The plastic case of a robot's camera head opens into two halves, and the joint must keep out driving rain. The joint's face is 140 mm wide and 136 mm high with 32 mm corners, and its rim is 4 mm thick. Four round screw bosses, 16 mm across, stand inside the corners; their 2.9 mm screws lie 53 mm either side of the middle and 17 and 119 mm above the bottom edge. When the screws are tight, the halves must stay 1.2 mm apart; the bosses end level with the rim, so only the gasket lies between them. The case lives outdoors, in sun and frost, and is opened now and then for repairs. Ten a year.

With a gap of 1.2 mm, a sheet 1.5 mm thick is squeezed by a fifth. That seals a printed face without asking much of four small screws, as long as the rubber is soft. Solid rubber of 60 Shore A would push back with at least 0.7 MPa on 2,540 mm². That is 1.8 kN, or nearly 450 N a screw, and the lid would bow between them. Closed-cell sponge needs about 0.05 MPa, or 32 N a screw. I take it in EPDM, because it stands sun, ozone and frost, and cut it by laser, so ten a year need no knife or mould.

The ring follows the rim, 4 mm wide all round. Left at that, it would be floppy to place, and water could creep down the screws. So it widens to 16 mm discs over the bosses, joined to the ring at the corners. They hold it in position while the lid goes on and seal round each screw.

Rubber alone can't keep the halves 1.2 mm apart: a tightened screw would crush its disc. So I've asked the case's designer for a printed collar round the screw hole of each of the case's bosses, 7 mm across and 1.2 mm high, for the lid to land on. Holes of 3.4 mm in the gasket would clear the screws, but leave 1.8 mm of rubber all round under the lid's landing. They are 7.4 mm, and pass over the collars. That still leaves 4.3 mm of rubber round each collar. Until the case has its collars, nothing hard sets the gap, so the gasket mustn't be made before they are agreed and drawn.

CAD program (CadQuery, mm):

```python
"""Pan gasket."""

import cadquery as cq

RUBBER_T = 1.5
PAN_CASE = (112, 140, 136)
PAN_CORNER = 32
PAN_WALL = 4
COLLAR_D = 7  # the case's collars round the screws, 1.2 high, set the gap


def corners(w, h, centre=(0, 0)):
    return [(centre[0] + a * w / 2, centre[1] + b * h / 2) for a in (1, -1) for b in (1, -1)]


def panel(x0, x1, y0, y1, radius):
    return (
        cq.Workplane("XY")
        .center((x0 + x1) / 2, (y0 + y1) / 2)
        .rect(x1 - x0, y1 - y0)
        .extrude(RUBBER_T)
        .edges("|Z")
        .fillet(radius)
    )


def discs(points, d):
    return cq.Workplane("XY").pushPoints(points).circle(d / 2).extrude(RUBBER_T)


PAN_LID_SCREWS = corners(106, 102, (0, PAN_CASE[2] / 2))

_, l, h = PAN_CASE
gasket = (
    panel(-l / 2, l / 2, 0, h, PAN_CORNER)
    .cut(panel(PAN_WALL - l / 2, l / 2 - PAN_WALL, PAN_WALL, h - PAN_WALL, PAN_CORNER - PAN_WALL))
    .union(discs(PAN_LID_SCREWS, 16))
    .cut(discs(PAN_LID_SCREWS, COLLAR_D + 0.4))
)

result = gasket
```
